- Spreads an exoskeleton's push over the wearer's thigh, which is 500 mm round.
- Datum: the thigh's axis at mid-height of the cuff. 0° points forward, -90° away from the other leg.
- A 5 mm foam liner goes inside, from -156° to 13°, with its own inner radius at 80 mm.
- Outside, at mid-height, lies a rigid metal band 15 mm wide, of 88 mm inner radius, from -165° to 0°. It has M3 threads at -15°, -45°, -115° and -150°.
- Two 38 mm straps go round at heights of ±40 mm. Each is fixed by an M3 screw at -88°, height ±45 mm.
- The wearer must be able to put it on from the side of the other leg.
- Push: up to 563 N, forward or back; the band takes it to the frame.
- Worn over clothing, with sweat and rain. Ten a year; no moulds.

The band carries the 563 N, so the shell only has to spread it and hold its shape. A push back bears on the front quarter of the thigh, about 130 x 80 mm as projected, which makes 54 kPa. A push forward bears on the rear, where the liner ends at -156° and leaves only 130 x 47.5 mm, which makes 91 kPa.

At ten a year a mould is ruled out. The shell is sintered from PA12 powder, which gives the curve and all the holes in one step.

The inner radius is 85 mm, for the 80 mm thigh and the liner. A 3 mm wall then meets the band's 88 mm exactly. The shell covers half a turn, from -170° to 10°, and is open toward the other leg.

It is 130 mm long, so both straps lie on it, and narrows by 5 mm at each end toward the front. The rear corners are rounded by 12 mm as seen from behind. The same radius in the side view, where the wall lies almost end-on, would take off just 3 to 6.5 mm and leave a sharp corner beyond the liner. All six M3 holes are countersunk from the inside, so the heads lie below the surface that the liner covers.

CAD program (FreeCAD, mm):

```python
"""Cuff shell. Open toward the other leg; the band lies round its middle."""

import math
import FreeCAD as App
import Part
from FreeCAD import Vector

CLEAR = {3: 3.4, 4: 4.5, 5: 5.5, 6: 6.6}
CUFF_R = 85
CUFF_WALL = 3
CUFF_L = 130
CUFF_ARC = (-170, 10)
BAND_SCREWS = (-15, -45, -115, -150)
STRAP_SCREW = (-88, 45)


def polar(r, angle):
    return r * math.cos(math.radians(angle)), r * math.sin(math.radians(angle))


def sector(r0, r1, start, end, z):
    """A flat piece of a ring at height z."""
    inner, outer = ([Vector(*polar(r, a), z) for a in (start, (start + end) / 2, end)] for r in (r0, r1))
    edges = [
        Part.Arc(*outer).toShape(),
        Part.LineSegment(outer[2], inner[2]).toShape(),
        Part.Arc(*reversed(inner)).toShape(),
        Part.LineSegment(inner[0], outer[0]).toShape(),
    ]
    return Part.Face(Part.Wire(edges))


def countersunk(m, depth):
    """The cutter of a countersunk hole in the inside of the cuff at angle 0, with room for the head above it."""
    out = Vector(1, 0, 0)
    r, head = CLEAR[m] / 2, 2.24 * m / 2  # ISO 10642 head
    lead_in = head - r
    # the room is two half cylinders, which meet where its rim touches the curved wall
    room = Part.makeCylinder(head, 1, Vector(CUFF_R - 1, 0, 0), out, 180)
    return room.multiFuse([
        room.rotated(Vector(0, 0, 0), out, 180),
        Part.makeCone(head, r, lead_in, Vector(CUFF_R, 0, 0), out),
        Part.makeCylinder(r, depth - lead_in, Vector(CUFF_R + lead_in, 0, 0), out),
    ])


CUFF_OUT = CUFF_R + CUFF_WALL

half = CUFF_L / 2
ring = sector(CUFF_R, CUFF_OUT, *CUFF_ARC, -half - 1).extrude(Vector(0, 0, CUFF_L + 2))

# side view: straight at the rear, tapering to the front, with a bend of radius 120 between
bend = 120
slope = math.atan2(5, CUFF_OUT + 4)
t = bend * math.tan(slope / 2)
upper = [
    (CUFF_OUT + 4, half - 5),
    (t * math.cos(slope), half - t * math.sin(slope)),
    (-t + bend * math.sin(slope / 2), half - bend + bend * math.cos(slope / 2)),
    (-t, half),
    (-CUFF_OUT, half),
]
top = [Vector(x, -CUFF_OUT - 1, z) for x, z in upper]
bottom = [Vector(x, -CUFF_OUT - 1, -z) for x, z in upper]
outline = Part.Wire([
    Part.LineSegment(bottom[0], top[0]).toShape(),
    Part.LineSegment(top[0], top[1]).toShape(),
    Part.Arc(top[1], top[2], top[3]).toShape(),
    Part.LineSegment(top[3], top[4]).toShape(),
    Part.LineSegment(top[4], bottom[4]).toShape(),
    Part.LineSegment(bottom[4], bottom[3]).toShape(),
    Part.Arc(bottom[3], bottom[2], bottom[1]).toShape(),
    Part.LineSegment(bottom[1], bottom[0]).toShape(),
])
piece = ring.common(Part.Face(outline).extrude(Vector(0, 2 * (CUFF_OUT + 1), 0)))

# the rear end's two corners, which lie bare beyond the liner
corners = [e for e in piece.Edges if e.CenterOfMass.x < -80 and abs(e.CenterOfMass.z) > half - 0.01]
piece = piece.makeFillet(12, corners)

screw = countersunk(3, CUFF_WALL + 1)
places = [(angle, 0) for angle in BAND_SCREWS] + [(STRAP_SCREW[0], way * STRAP_SCREW[1]) for way in (-1, 1)]
for angle, z in places:
    piece = piece.cut(screw.rotated(Vector(0, 0, 0), Vector(0, 0, 1), angle).translated(Vector(0, 0, z)))

result = piece
Part.show(result)
```
